One pin carries a whole grapple jaw and the foot of a knife ram. From the face where its locking flag rests, the jaw's front plates take 0 to 30 mm and its rear plate 500 to 520 mm, with holes of 50 to 51 mm; welding may widen the jaw by up to 3 mm. Frame bushes of 50 mm bore lie at 31 to 96 and 434 to 499 mm, and the ram's eye, which turns on the pin and runs dry, at 119 to 169 mm, between two ribs of the jaw. Full grip puts about 220 kN on the rear bush, between jaw plates whose middles are 88 mm apart; the ram pushes with 204 kN. The pin goes in from the front, must not turn in the jaw, and both bushes are greased daily from outside. Make 40 a year.

At the rear bush the pin bends between two plates: 110 kN × (44 - 16) mm = 3.1 kNm, or about 250 MPa on a 49.8 mm pin. Tempered 42CrMo4 yields at about 650. The ram's eye shears it in two places, at 204,000 / (2 × 1,948 mm²) = 52 MPa.

The pin is turned, induction hardened where the bushes and the ram's eye run, and ground to 49.8 mm.

- **Front:** a 40 mm nose, 22 mm long, takes a welded flag that stops the pin turning. The flag's end stays soft for the weld.
- **Rear:** the body runs to 523 mm, 3 mm past the plate, and steps down to M36 × 2. The nut tightens on this shoulder, so it never squeezes a wide jaw against the frame.
- **Grease:** a 9 mm drilling from each end leads to a 6 mm cross hole at 60 and 470 mm, inside the bushes. The nipples sit in pockets 16 mm deep, where branches can't knock them off.

CAD program (CadQuery, mm):

```python
"""Left pivot pin."""

import math
import cadquery as cq

LEFT_HALF = 255
PIN_HOLE, PIN_D, NOSE_D = 50, 49.8, 40  # the bushes close a little when they are pressed in
PIN_THREAD = 36
PIN_THREAD_L = 44
PIN_FLOAT = 3
PIN_RELIEF = (33, 4)  # relief: diameter, width
LEFT_NOSE = 22
NIPPLE_POCKET, NIPPLE_THREAD, NIPPLE_DEPTH, GREASEWAY_D, GREASE_HOLE_D, GREASE_INSET = (20, 16), 10, 9, 9, 6, 50
SEAT_T = 10
LEFT_PIN = (LEFT_NOSE, 2 * LEFT_HALF + SEAT_T + PIN_FLOAT, [SEAT_T + GREASE_INSET, SEAT_T + 2 * LEFT_HALF - GREASE_INSET])


def turned(points):
    """A turned piece, from the (diameter, z) points of half its section."""
    return cq.Workplane("XZ").polyline([(d / 2, z) for d, z in points]).close().revolve(360, (0, 0), (0, 1))


def pin_profile(nose, length):
    """z = 0 is the shoulder that the flag is welded against. A pin that is greased from both ends takes a nut."""
    end = length + PIN_THREAD_L
    relief_d, relief_w = PIN_RELIEF
    return [
        (0, -nose), (NOSE_D - 3, -nose), (NOSE_D, 1.5 - nose), (NOSE_D, 0),
        (PIN_D - 1, 0), (PIN_D, 0.5), (PIN_D, length - 3), (PIN_D - 3, length),
        (relief_d, length), (relief_d, length + relief_w), (PIN_THREAD, length + relief_w),
        (PIN_THREAD, end - 1.5), (PIN_THREAD - 3, end), (0, end),
    ]


def greaseway(mouth, way, outlet):
    """Nipple pocket, nipple thread and greaseway, drilled with a 118 degree point."""
    pocket_d, pocket_depth = NIPPLE_POCKET
    thread_end = pocket_depth + NIPPLE_DEPTH
    depth = abs(outlet - mouth) + 4
    tip = GREASEWAY_D / 2 / math.tan(math.radians(59))
    section = [
        (0, 0), (pocket_d, 0), (pocket_d, pocket_depth),
        (NIPPLE_THREAD, pocket_depth), (NIPPLE_THREAD, thread_end),
        (GREASEWAY_D, thread_end), (GREASEWAY_D, depth), (0, depth + tip),
    ]
    return turned([(d, mouth + way * z) for d, z in section])


def flagged_pin(nose, length, outlets):
    pin = turned(pin_profile(nose, length))
    for mouth, way, outlet in zip((-nose, length + PIN_THREAD_L), (1, -1), outlets):
        grease_hole = cq.Workplane("YZ", origin=(0, 0, outlet)).circle(GREASE_HOLE_D / 2).extrude(PIN_HOLE / 2)
        pin = pin.cut(greaseway(mouth, way, outlet)).cut(grease_hole)
    return pin


result = flagged_pin(*LEFT_PIN)
```
